- Pivot on which the neck and head of an animated dinosaur nod through 55°, at up to 25°/s.
- Datum: middle of the shaft.
- It runs in two bearing inserts of 30 mm bore, 38.1 mm wide, whose inner faces stand 52.1 mm either side of the datum. Each insert grips the shaft with a set screw. The middle of each bearing is 68 mm out.
- Two plates of the neck sit on it and are joined to it for good: one from 20 to 26 mm on one side, one from 20 to 28 mm on the other. Their holes can be cut to suit.
- Between the plates, the neck's beam ends 25 mm from the axis.
- Up to 4 kN on either bearing, when someone pushes the head.
- Greased bearings, damp air.
- Number needed: 20 a year.

The bearings fix the ends at 30 mm. I make the middle 35 mm, so that each seat ends in a shoulder against its insert. The shoulders are 104.2 mm apart and locate the neck sideways without collars.

Stock bright bar of 35 mm can then stay as it is in the middle, and only the two seats are turned, to 29.98 mm for a sliding fit. The shaft is 184 mm long, so each end passes its insert by just under 2 mm.

Stress doesn't ask for more. At the shoulder, 4 kN × 15.9 mm = 64 N·m gives 24 MPa. At the inner plates, 4 kN × 42 mm = 168 N·m gives 40 MPa. Mild steel S235 is enough, and it welds to the plates without preheating, which a harder shaft steel would need. At 17.5 mm radius, the middle clears the beam's end by 7.5 mm.

The model, in CadQuery:

```python
"""Neck shaft."""

import cadquery as cq

RUNNING = 0.02
NECK_X = 68

bore = 30
middle = 35
insert_wide = 38.1
short = 15.9
edge = 0.8

shoulder = NECK_X - short
end = round(shoulder + insert_wide + 2)

journals = (
    cq.Workplane("XY")
    .cylinder(2 * end, (bore - RUNNING) / 2)
    .edges("%CIRCLE")
    .chamfer(edge)
)

result = (
    cq.Workplane("XY")
    .cylinder(2 * shoulder, middle / 2)
    .edges("%CIRCLE")
    .chamfer(edge)
    .union(journals)
)
```
